- Drives a toy quadcopter's rotor wheel from a small motor, without grease.
- Motor shaft: 1.0 mm, plain, ending 2.95 mm above the motor's front face. A bearing collar stands 0.25 mm proud of that face.
- Mating wheel: acetal, 48 teeth, module 0.3, 20° pressure angle, profile shift −0.35; axis 8.55 mm from the shaft.
- The wheel's teeth lie 0.6 to 2.4 mm above the motor's face and float 0.15 mm either way.
- 1.2 mN·m at most, 42,000 rpm.
- 800,000 a year, pushed on by a hand press.

The centre distance leaves 2 × 8.55/0.3 − 48 = 9 teeth. So few would be undercut at the root; the full remedy is a shift of (17 − 9)/17 = 0.47. I take +0.35, which balances the wheel's −0.35 and keeps the standard centres, and accept a trace of undercut. The tips are cut slightly short so that they don't run to a point.

The tooth force is 1.2/1.35 = 0.89 N, easy for a moulded gear. I choose nylon because it wears better dry against acetal than acetal on itself.

It is 2.6 mm long, from 0.35 to 2.95 mm above the motor. That clears the collar by 0.1 mm and covers the wheel's teeth through all their float. The bore is 0.95 mm, 0.05 tight on the shaft, with a chamfer at the end that meets the shaft first.

CAD program (build123d, mm):

```python
"""Pinion. Origin on its axis at the end toward the motor, 0.35 mm above the motor's front face; z points away from the motor."""

import math
from build123d import *

MODULE = 0.3
PINION_TEETH = 9
SHIFT = 0.35
BACKLASH = 0.08
DEDENDUM = 1.35
MOTOR_SHAFT_D = 1
PINION_H = 2.6


def turned(x, y, angle):
    a = math.radians(angle)
    return x * math.cos(a) - y * math.sin(a), x * math.sin(a) + y * math.cos(a)


def boss(at, d, z0, z1, draft=0, mode=Mode.ADD):
    """A round boss or hole that is d across at z0 and narrows toward z1."""
    plane, h = Plane((*at, z0), x_dir=(0.6, 0.8, 0), z_dir=(0, 0, z1 - z0)), abs(z1 - z0)
    add(Solid.make_cone(d / 2, d / 2 - h * math.tan(math.radians(draft)), h, plane) if draft else Solid.make_cylinder(d / 2, h, plane), mode=mode)


def hole(at, d, z0, z1, lead_in=0):
    """A cored hole from z0 to z1, with a chamfer at its mouth."""
    boss(at, d, z0, z1, mode=Mode.SUBTRACT)
    if lead_in:
        boss(at, d + 2 * lead_in, z0, z0 + math.copysign(1.2 * lead_in, z1 - z0), 45, Mode.SUBTRACT)


def lines(*points):
    return [Edge.make_line(a, b) for a, b in zip(points, points[1:])]


def gear_outline(teeth, shift):
    """Involute teeth at 20 degrees; the first stands on the x axis."""
    pitch = MODULE * teeth / 2
    base, root, tip = pitch * math.cos(math.radians(20)), pitch + MODULE * (shift - DEDENDUM), pitch + MODULE * (shift + (0.9 if shift > 0 else 1))
    involute = lambda r: math.tan(a := math.acos(min(base / r, 1))) - a
    thick = MODULE * (math.pi / 2 + 2 * shift * math.tan(math.radians(20))) - BACKLASH / 2
    half = lambda r: math.degrees(thick / 2 / pitch + involute(pitch) - involute(r))
    start = max(root, base)
    edges = []
    for k in range(teeth):
        point = lambda r, side, tooth=k: turned(r, 0, 360 * tooth / teeth + side * half(r))
        flank = lambda side: [point(r, side) for r in (start, (start + tip) / 2, tip)]
        edges += [Edge.make_three_point_arc(*flank(-1)), Edge.make_line(point(tip, -1), point(tip, 1)), Edge.make_three_point_arc(*flank(1)[::-1])]
        edges += lines(point(start, 1), *([point(root, 1), point(root, -1, k + 1)] if root < start else []), point(start, -1, k + 1))
    return Face(Wire(edges))


with BuildPart() as pinion:
    extrude(gear_outline(PINION_TEETH, SHIFT), PINION_H, (0, 0, 1))
    hole((0, 0), MOTOR_SHAFT_D - 0.05, 0, PINION_H, 0.12)

result = pinion.part
```
